Two servo motors in each robot have a hub pushed on their shaft, one a belt pulley and the other a reducer's input. Each hub is drawn against the shaft's shoulder by a screw in the shaft's end, and the screw needs something to pull with.

- Shaft: Ø19, with an M6 thread 14 mm deep. It ends 1 mm below the hub's face.
- Hub: bored 19, with a keyway 6 mm wide that reaches 12.3 mm from the axis. The pulley is aluminium.
- Screw: M6 × 16, tightened to about 14 kN. It must not work loose at 4,800 rpm with constant reversals.
- In the reducer, the piece has to go in through a Ø26 bore.
- 1,200 a year, one size for both places.

A short screw loses its preload as soon as the joint settles by a few microns. This washer is therefore 6 mm thick: with the 1 mm gap over the shaft's end, 7 mm of screw can stretch. The other 9 mm are in the thread, one and a half diameters.

The outside is Ø24, which passes the Ø26 bore with 1 mm all round. It overlaps the hub by 2.5 mm beyond the Ø19 shaft. Less the keyway, that is about 153 mm², so 14 kN presses with 92 MPa, which the aluminium pulley bears.

The hole is Ø6.6 for the M6 screw. A plain disc with a hole is quickest laser cut from S235 plate. It is zinc plated.

CAD program (FreeCAD, mm):

```python
"""End washer."""

import FreeCAD as App
import Part
from FreeCAD import Vector

CLEAR = {3: 3.4, 4: 4.5, 5: 5.5, 6: 6.6, 8: 9}
WASHER_D, WASHER_T = {6: 24, 5: 20}, {6: 6, 5: 5}  # end washers by their screw; so thick that it stretches, and keeps its preload
screw = 6

washer = Part.makeCylinder(WASHER_D[screw] / 2, WASHER_T[screw])
hole = Part.makeCylinder(CLEAR[screw] / 2, WASHER_T[screw] + 2, Vector(0, 0, -1))

result = washer.cut(hole)
Part.show(result)
```
